Lower half of a drone's slide-in battery, 50,000 a year. Owners push it home and pull it out by hand. Heights are from the bay's rails, lengths from its mouth.

- Bay: 31.5 mm wide, 75.2 mm deep. At the mouth is a sill, level with the rails; its inner face is 1.6 mm inside.
- Upper half: joins at 11.1 mm by ultrasonic welding.
- Cell: 27.5 × 63 × 12 mm, its front 67.2 mm inside the mouth.
- Power socket: 12 mm wide, 4.2 mm long, underside at 7.6 mm, at the front; a 0.8 mm upright board, 27.6 mm wide, stands behind it. The bay's plug enters the socket at joint height with two blades, each 0.8 mm wide and 4 mm high, 6 mm between centres. The cell's two tabs, 4 mm wide and 8.6 mm between centres, lie on the board's rear.
- Charging board: 26 × 18 × 0.8 mm, narrowing to 21.2 mm over its last 6.8 mm, its front 2.8 mm outside the mouth; underside at 8.7 mm; holes 8.5 mm outside the mouth, 20.4 mm apart, for 1.4 mm tapping screws. Its USB-C inlet, 8.94 × 3.26 mm, faces rearward at joint height, 22 mm outside.
- The 52 g pack must not slide out in flight.

ABS welds well and bends enough for a built-in latch, so tray and latch are one injection moulding with 1 mm walls.

The body is 31 mm wide, with 0.25 mm a side in the bay, and its nose is bevelled to find the opening. Behind the mouth it widens into a cap that holds the charging board.

The latch is a tongue in the floor, 14 mm wide and 1.5 mm thick. Its barb stands 1.1 mm down and drops behind the sill. It bends about 15 mm from its root, so lifting by 1 mm strains the plastic by about 1 %. Two ridges below give the thumb a grip. A peg on the tongue, 9 mm from its root, meets the charging board after 0.9 mm. The barb has then risen about 2 mm, enough to release it, but the thumb has strained the root by about 2.3 %. ABS bears about 1.8 % once, and 1.1 % in a latch that is opened at every battery change, so the peg stops the tongue too late. The tongue must be thinned to 1 mm and the peg's gap cut to 0.6 mm. The barb then still rises 1.3 mm, and the strain ends at about 1 %. The thinner tongue holds well over 10 N, 20 times the pack's weight.

Inside, ribs nest the socket, part the upright board from the cell and stop the cell's rear. Two bosses carry the charging board. The openings for plug and USB-C are cut by the joint, so they need no slides.

The model, in FreeCAD:

```python
"""Battery tray, placed as in the drone: the bay's rails are at z = 14.9 and its mouth at y = 39, with +y pointing out of the bay."""

import math
import FreeCAD as App
import Part
from FreeCAD import Vector

SIDES = (1, -1)
WALL = 1.2
PLAY = 0.2  # between mouldings that pass each other
LOW_SEAM = 22
BAY_Y, TAIL_Y = 39, 62  # mouth of the battery bay, end of the tail
BELLY_DRAFT = 3
PACK_HALF, PACK_Z, PACK_FRONT, PACK_WALL = 15.5, (15, 31), -36, 1
PACK_SPLIT = 26
PACK_NOSE = (1, 1.8)
CAP_PLAN = [(17.7, BAY_Y + PLAY), (17, 50), (13, TAIL_Y - 1)]
CAP_SLOPE = ((44, 7), (TAIL_Y - 1, 21))
LATCH_HALF, LATCH_Y, LATCH_BARB = 7, (35.2, 52.5), 1.1
LATCH_T = 1.5
LATCH_STOP_Y = 43.5
LATCH_STOP_GAP = 0.9
CELL, CELL_Y = (27.5, 63, 12), -28.2  # tabs forward, away from the drone's compass, and 2 mm of room to swell
CONTACT_X = 3
CONTACT_HALF = 6
CONTACT_FLOOR = 22.5
SOCKET_DEEP = 4.2
GUARD_HALF = 13.8
CHARGER_Z = 23.6
CHARGER_SCREWS = [(s * 10.2, 47.5) for s in SIDES]
USB_MOUTH = (9.4, 3.7)  # for a USB-C receptacle of 8.94 x 3.26
THIN_BOARD = 0.8
BIG, SMALL = 1.7, 1.4  # tapping screws
PILOT = {BIG: 1.35, SMALL: 1.1}


def lean(height, draft):
    return abs(height) * math.tan(math.radians(draft))


def inset(points, by):
    """A polygon with every side moved inward."""
    turn = math.copysign(1, sum(a[0] * b[1] - a[1] * b[0] for a, b in zip(points, points[1:] + points[:1])))
    out = []
    for a, b, c in zip(points[-1:] + points, points, points[1:] + points[:1]):
        m, n = (Vector(p[1] - q[1], q[0] - p[0], 0).normalize() * turn for p, q in ((a, b), (b, c)))
        p = Vector(b[0], b[1], 0) + (m + n) * (by / (1 + m.dot(n)))
        out.append((p.x, p.y))
    return out


def both_sides(half):
    return half + [(-x, y) for x, y in half[::-1]]


def prism(points, z0, z1, draft=0.7):
    """The polygon at z0, narrowing toward z1."""
    ends = ((points, z0), (inset(points, lean(z1 - z0, draft)), z1))
    return Part.makeLoft([Part.makePolygon([Vector(x, y, z) for x, y in ring + ring[:1]]) for ring, z in ends], True, True)


def slab(x0, x1, y0, y1, z0, z1, draft=0.7):
    return prism([(x0, y0), (x1, y0), (x1, y1), (x0, y1)], z0, z1, draft)


def block(x0, x1, y0, y1, z0, z1):
    return Part.makeBox(abs(x1 - x0), abs(y1 - y0), abs(z1 - z0), Vector(min(x0, x1), min(y0, y1), min(z0, z1)))


def peg(x, y, d, z0, z1, draft=0.7):
    """A boss or cored hole of diameter d at z0, narrowing toward z1."""
    base, axis = Vector(x, y, z0), Vector(0, 0, z1 - z0)
    if not draft:
        return Part.makeCylinder(d / 2, abs(z1 - z0), base, axis)
    return Part.makeCone(d / 2, d / 2 - lean(z1 - z0, draft), abs(z1 - z0), base, axis)


def pin(x, y, d, z0, z1):
    return peg(x, y, d, z0, z1, 0)


def across(points, x0=-60, x1=60):
    """A profile of (y, z) drawn across the body."""
    outline = Part.makePolygon([Vector(x0, y, z) for y, z in points + points[:1]])
    return Part.Face(outline).extrude(Vector(x1 - x0, 0, 0))


def beyond_slope(slope, wall, way):
    """All that lies above (way 1) or below (-1) the line through two (y, z), moved a wall's thickness into the piece."""
    (y0, z0), (y1, z1) = slope
    rise = (z1 - z0) / (y1 - y0)
    ends = [(y, z0 + rise * (y - y0) - way * wall * math.hypot(1, rise)) for y in (y0 - 30, y1 + 30)]
    return across(ends + [(y, z + way * 80) for y, z in ends[::-1]])


def pilot(x, y, size, z0, z1):
    """The hole in which a tapping screw forms its thread, with a lead-in at its mouth z0."""
    lead = Part.makeCone(size / 2 + 0.1, PILOT[size] / 2, 0.3, Vector(x, y, z0), Vector(0, 0, z1 - z0))
    return lead.fuse(pin(x, y, PILOT[size], z0, z1))


NOSE_PLAN = [(PACK_HALF - PACK_NOSE[0], PACK_FRONT), (PACK_HALF, PACK_FRONT + PACK_NOSE[1])]


def pack(wall, z0, z1):
    """One half of the pack from its seam at z0: the flat body with its bevelled nose, and the wider cap that closes the tail."""
    way = math.copysign(1, z1 - PACK_SPLIT)
    body = prism(inset(both_sides(NOSE_PLAN + [(PACK_HALF, BAY_Y + 4)]), wall), z0, z1 - way * wall, 1)
    if way < 0:
        body = body.cut(beyond_slope(((PACK_FRONT, z1 + PACK_NOSE[0]), (PACK_FRONT + PACK_NOSE[1], z1)), wall, -1))
    elif not wall:
        body = body.cut(beyond_slope(((PACK_FRONT, z1 - 0.5), (PACK_FRONT + 0.9, z1)), 0, 1))
    half = prism(inset(both_sides(CAP_PLAN), wall), z0, (z1 if way > 0 else CAP_SLOPE[0][1]) - way * wall, 1)
    half = half.cut(beyond_slope(CAP_SLOPE, wall, -1))
    gap = LATCH_HALF + 1.3 + wall
    half = half.cut(slab(-gap, gap, BAY_Y - 2, TAIL_Y, PACK_Z[0] + wall, 0, -1))
    return half.fuse(body).removeSplitter()


def usb_mouth():
    width, height = USB_MOUTH
    mouth = block(-width / 2, width / 2, TAIL_Y - 3.5, TAIL_Y, PACK_SPLIT - height / 2, PACK_SPLIT + height / 2)
    return mouth.makeFillet(0.4, [e for e in mouth.Edges if e.BoundBox.YLength > 3])


def contact_window():
    return block(-CONTACT_X - 1.5, CONTACT_X + 1.5, PACK_FRONT - 1, PACK_FRONT + 1.5, PACK_SPLIT - 2.5, PACK_SPLIT + 2.5)


SOCKET_Y = (PACK_FRONT + PACK_WALL + 0.1, PACK_FRONT + PACK_WALL + 0.1 + SOCKET_DEEP)
GUARD_Y = SOCKET_Y[1] + THIN_BOARD  # the protection board's back, on which the tabs lie


def latch_slit():
    y0, y1 = LATCH_Y
    return block(-LATCH_HALF - 1, LATCH_HALF + 1, y0 - 1, y1, PACK_Z[0] - 0.1, PACK_Z[0] + PACK_WALL).cut(block(-LATCH_HALF, LATCH_HALF, y0, y1, 0, 30))


low, floor = PACK_Z[0], PACK_Z[0] + PACK_WALL
catch = BAY_Y - WALL - lean(LOW_SEAM - low, BELLY_DRAFT) - 0.15
tray = pack(0, PACK_SPLIT, low).cut(pack(PACK_WALL, PACK_SPLIT, low))
for opening in (usb_mouth(), contact_window(), latch_slit()):
    tray = tray.cut(opening)

# The latch: a tongue in the floor, a square barb that drops behind the bay's sill, a thumb pad, and a peg that ends the tongue's travel at the charging board
tray = tray.fuse(block(-LATCH_HALF, LATCH_HALF, LATCH_Y[0], LATCH_Y[1] + 1.5, floor - 0.1, low + LATCH_T)).removeSplitter()
tray = tray.fuse(across([(LATCH_Y[0], low), (catch - 0.3, low - LATCH_BARB), (catch, low - LATCH_BARB), (catch, low)], -LATCH_HALF, LATCH_HALF)).removeSplitter()
tray = tray.fuse([slab(-LATCH_HALF + 0.5, LATCH_HALF - 0.5, y, y + 1.2, low, low - high, 2) for y, high in ((BAY_Y + 1, 4), (BAY_Y + 3.6, 3))])
tray = tray.fuse(peg(0, LATCH_STOP_Y, 2.2, floor - 0.1, CHARGER_Z - LATCH_STOP_GAP)).removeSplitter()

# A nest for the socket, ribs between the protection board and the cell, a stop for the cell, and bosses for the charging board
nest = (PACK_FRONT + 0.7, SOCKET_Y[1] - 1.7)
tray = tray.fuse([slab(s * (CONTACT_HALF + 0.05), s * (CONTACT_HALF + 1.15), *nest, floor - 0.1, PACK_SPLIT) for s in SIDES] + [slab(-0.6, 0.6, *nest, floor - 0.1, CONTACT_FLOOR)])
tray = tray.fuse([slab(x0, x1, GUARD_Y + 0.05, CELL_Y - 0.15, floor - 0.1, PACK_SPLIT - 2) for x0, x1 in ((-14.8, 0.6 - GUARD_HALF), (-1.8, 1.8), (8, 14.8))])
tray = tray.fuse([slab(s * 8.5, s * 14.8, CELL_Y + CELL[1] + 0.2, CELL_Y + CELL[1] + 1.3, floor - 0.1, floor + 5) for s in SIDES])
room = pack(PACK_WALL / 2, PACK_SPLIT, low)
tray = tray.fuse([slab(math.copysign(LATCH_HALF + 1.5, x), x + math.copysign(1.8, x), y - 1.8, y + 1.8, 7, CHARGER_Z).common(room) for x, y in CHARGER_SCREWS]).removeSplitter()
for x, y in CHARGER_SCREWS:
    tray = tray.cut(pilot(x, y, SMALL, CHARGER_Z, CHARGER_Z - 5))

result = tray.removeSplitter()
Part.show(result)
```
